A photodiode receiver on a main board handles very weak signals, close to switching converters and laser drivers. Keep their interference out.

Datum: centre of the receiver's ground land on the board, z away from the board. The land is a rectangular frame for a cover of 28 (x) x 16 mm, and the cover is soldered on by hand after the photodiode. A photodiode can, 6 mm in diameter, lies on the board along x with its axis at y 0, z 3. Its face is at x 13, and its leads run inward from there to the receiver. A fibre tray passes over the area at z 7.5 and must not be touched.

The instrument is handheld and may fall 1 m. We build 8,000 a year.

Solder has to wet the rim and the cover has to conduct, so I use 0.3 mm DC01 steel, tinned. It is stamped and folded from one blank: a five-sided box, 28 x 16 x 7 mm, open toward the board. The 7 mm height leaves 0.5 mm under the tray.

The bends have an inside radius of 0.3 mm, equal to the sheet. Each wall stops 0.6 mm short of the outer corner, so neighbouring walls fold without tearing or colliding. The slits that remain are about 0.4 mm wide.

The photodiode has to reach 1 mm inside, so the end wall at +x has a slot 6.6 mm wide over its full height, 0.3 mm clear of the can on each side. The opposite end wall is closed over its full width: nothing passes through it, and even a 4 mm slot there would leave 4 x 7 mm of the cover open to the converters and laser drivers. A 2 mm hole in the roof serves as the die's pilot and lets gas out during soldering.

The model, in CadQuery:

```python
"""Shield can, drawn from its roof: z = 0 is the roof's outside, and z runs toward the board, which the rim meets at z = 7."""

import cadquery as cq

SHIELD = (28, 16, 7)
SHIELD_T = 0.3
SHIELD_GAP = 6.6  # for the photodiode, in the end wall at +x only
SHIELD_VENT = 2

length, width, height = SHIELD
t, flat = SHIELD_T, 2 * SHIELD_T

can = cq.Workplane("XY")
for plane, span, reach in (("YZ", width, length), ("XZ", length, width)):
    channel = (
        cq.Workplane(plane)
        .moveTo(-span / 2, height)
        .vLineTo(flat)
        .tangentArcPoint((flat, -flat))
        .hLineTo(span / 2 - flat)
        .tangentArcPoint((flat, flat))
        .vLineTo(height)
        .hLineTo(span / 2 - t)
        .vLineTo(flat)
        .tangentArcPoint((-t, -t))
        .hLineTo(-span / 2 + flat)
        .tangentArcPoint((-t, t))
        .vLineTo(height)
        .close()
        .extrude(reach / 2 - flat, both=True)
    )
    can = can.union(channel)

can = can.cut(
    cq.Workplane("XY", origin=(length / 2, 0, 0)).box(2 * flat, SHIELD_GAP, 2 * height)
)

can = can.cut(cq.Workplane("XY").circle(SHIELD_VENT / 2).extrude(1, both=True))

result = can
```
